Nine fittings enter a carrier's electronics cabinet through its floor: eight M16 x 1.5 cable glands and one M12 x 1.5 vent. Your part holds them and closes the floor's opening from inside. From the opening's centre: it is a slot 50 mm wide and 490 mm long with round ends, in 1.5 mm sheet. Around it are ten 4.5 mm holes for M4 screws put in from below, in two rows 76 mm apart, five per row at 125 mm. A soft foam seal, 6 mm thick when free, goes between part and floor and should be squeezed by a third. Lock nuts for the glands are 24 mm across flats, and a spanner must reach each. No screw may open a leak path. Inside there is 120 x 600 mm of floor. Expect spray from below. Two a year.

I make it a flat plate of 5052 aluminium, 100 x 540 x 4 mm, laser cut and left bare. It laps the slot by 25 mm all round, which gives the seal its width and takes the screw rows.

The fittings stand in one line at 55 mm. A 24 mm nut is about 28 mm over its corners, so 27 mm remains between neighbours for the spanner. The outermost holes, at ±220 mm, share their centres with the slot's round ends. The fourth hole takes the vent. All nine are tapped, but 4 mm holds under three turns of a 1.5 mm thread, so the lock nuts behind do the clamping.

Ten 7.2 mm holes match the floor's screws. They take blind clinch standoffs 8 mm long, which stick out 4 mm underneath. These stop on the floor, so the foam always ends at 4 of its 6 mm. Their closed ends stop water that follows a thread from getting inside.

The part in CadQuery (millimetres):

```python
"""Gland plate."""

import cadquery as cq

gland_pitch = 55
gland_count = 9
gland_thread = 16
breather_at = 3
breather_thread = 12
gland_plate = (100, 540)
gland_plate_t = 4
gland_screws = (76, 125)
gland_screw_counts, blind_standoff = (2, 5), (7.2, 8, 6)  # diameter, length, thread length
gland_ys = [(k - gland_count // 2) * gland_pitch for k in range(gland_count)]

plate = (
    cq.Workplane("XY")
    .box(*gland_plate, gland_plate_t, centered=(True, True, False))
    .edges("|Z")
    .fillet(6)
    .faces(">Z")
    .workplane(origin=(0, 0, 0))
    .rarray(*gland_screws, *gland_screw_counts)
    .hole(blind_standoff[0])
    .pushPoints([(0, y) for k, y in enumerate(gland_ys) if k != breather_at])
    .hole(gland_thread)
    .pushPoints([(0, gland_ys[breather_at])])
    .hole(breather_thread)
)

result = plate
```
